Hold one 250 ml conical flask on a shaking tray so that a user can push it in and pull it out with one hand, at no more than about 40 N. The flask is 85 mm across at the belly with a 12 mm heel radius, and its wall leans in by 17° from the vertical. With its stopper and a fifth of liquid it weighs 0.17 kg, and the orbit pushes it sideways with 3.7 N from every direction in turn.

The tray has M4 threads at the corners of a 28.28 mm square round the flask's axis. The screws have button heads 2.2 mm high. A 3 mm rubber mat will lie on your part under the flask and hide them. The next flask's holder may begin 56 mm from the axis. Warm, damp air, detergent and ethanol. 1800 a year.

The force turns round with the orbit, so I use four equal fingers, cut with the base from one sheet and bent up. Spring-hard stainless 301, 0.46 mm thick, gives the fingers their travel and stands the cleaning. It is polished.

The base is 64 mm across with four 4.5 mm holes on the tray's square. Each finger is 16 mm wide and rises 0.3 mm outside the belly. It then leans in to a knee about 33 mm up, which presses on the flask's cone, since each finger is bent 3° further in than it sits, and so pushes the flask down on its mat. Above the knee the tip flares out by 35° to lead the next flask in. The whole clamp stays within 47 mm of the axis.

To let the belly pass, a knee moves out by about 7 mm from its free place. As a cantilever that is 3 × 190 000 × 0.46 × 7 / (2 × 33²) = 840 MPa, which hard-rolled 301 takes without setting. Bends have a 2 mm inside radius, and the tips are rounded to 5 mm for fingers and glass.

CAD program (CadQuery, mm):

```python
"""Small clamp, its fingers drawn as they sit on the flask: bend each 3° further in than drawn."""

import math
import cadquery as cq

CLEAR = {3: 3.4, 4: 4.5, 5: 5.5, 6: 6.6, 8: 9}
GRID = 28.28
FLASKS = {250: (85, 145, 34, 12), 500: (105, 180, 34, 15), 2000: (166, 280, 50, 24)}
FLASK_TAPER = 17
CLAMPS = {250: (0.46, 16, 2, 32, 37.5, 35, 1), 500: (0.46, 28, 2, 40, 46, 35, 1), 2000: (0.61, 30, 3.2, 70, 68, 20, 3)}
CLAMP_PLAY, CLAMP_PRELOAD, CLAMP_TIP = 0.3, 0.7, 5
MAT_T = 3


def flask_toe(ml):
    """Where the flask's cone, drawn on, meets its base."""
    belly, _, _, heel = FLASKS[ml]
    return belly / 2 - heel + heel / math.tan(math.radians(45 - FLASK_TAPER / 2))


def finger(ml):
    """The middle line of a clamp's finger: base, upright, a leg that presses on the flask's cone, and the lead-in."""
    (belly, _, _, heel), (t, *_, grip, flare, _) = FLASKS[ml], CLAMPS[ml]
    out = belly / 2 + CLAMP_PLAY + t / 2
    knee = (grip + t / 2 - CLAMP_PRELOAD, t + MAT_T + (flask_toe(ml) - grip) / math.tan(math.radians(FLASK_TAPER)))
    tip = min(out + 2, knee[0] + 12)
    return [(0, t / 2), (out, t / 2), (out, MAT_T + heel + 5), knee, (tip, knee[1] + (tip - knee[0]) / math.tan(math.radians(flare)))]


def clamp_screws(ml):
    reach = CLAMPS[ml][-1] * GRID / math.sqrt(2)
    return [(reach, 0), (0, reach), (-reach, 0), (0, -reach)]


def strip(points, radius, t):
    """The outline of a strip of thickness t, bent to a radius along its middle line."""
    outline = cq.Workplane("XZ")
    for path in (points, points[::-1]):
        corners = [cq.Vector(x, y) for x, y in path]
        ways = [(b - a).normalized() for a, b in zip(corners, corners[1:])]
        sides = [cq.Vector(-way.y, way.x) * (t / 2) for way in ways]
        start, end = corners[0] + sides[0], corners[-1] + sides[-1]
        outline = outline.moveTo(start.x, start.y) if path is points else outline.lineTo(start.x, start.y)
        for i, corner in enumerate(corners[1:-1]):
            setback = radius * math.tan(ways[i].getAngle(ways[i + 1]) / 2)
            a = corner - ways[i] * setback + sides[i]
            b = corner + ways[i + 1] * setback + sides[i + 1]
            outline = outline.lineTo(a.x, a.y).tangentArcPoint((b.x, b.y), relative=False)
        outline = outline.lineTo(end.x, end.y)
    return outline.close()


ml = 250

t, width, radius, base, *_ = CLAMPS[ml]
arm = (
    strip(finger(ml), radius + t / 2, t)
    .extrude(width / 2, both=True)
    .faces(">Z")
    .edges("#Y")
    .fillet(CLAMP_TIP)
)

clamp = cq.Workplane("XY").circle(base).extrude(t)
for angle in (0, 90, 180, 270):
    clamp = clamp.union(arm.rotate((0, 0, 0), (0, 0, 1), angle))
screws = cq.Workplane("XY").pushPoints(clamp_screws(ml)).circle(CLEAR[4] / 2).extrude(t, both=True)
clamp = clamp.cut(screws)

result = clamp
```
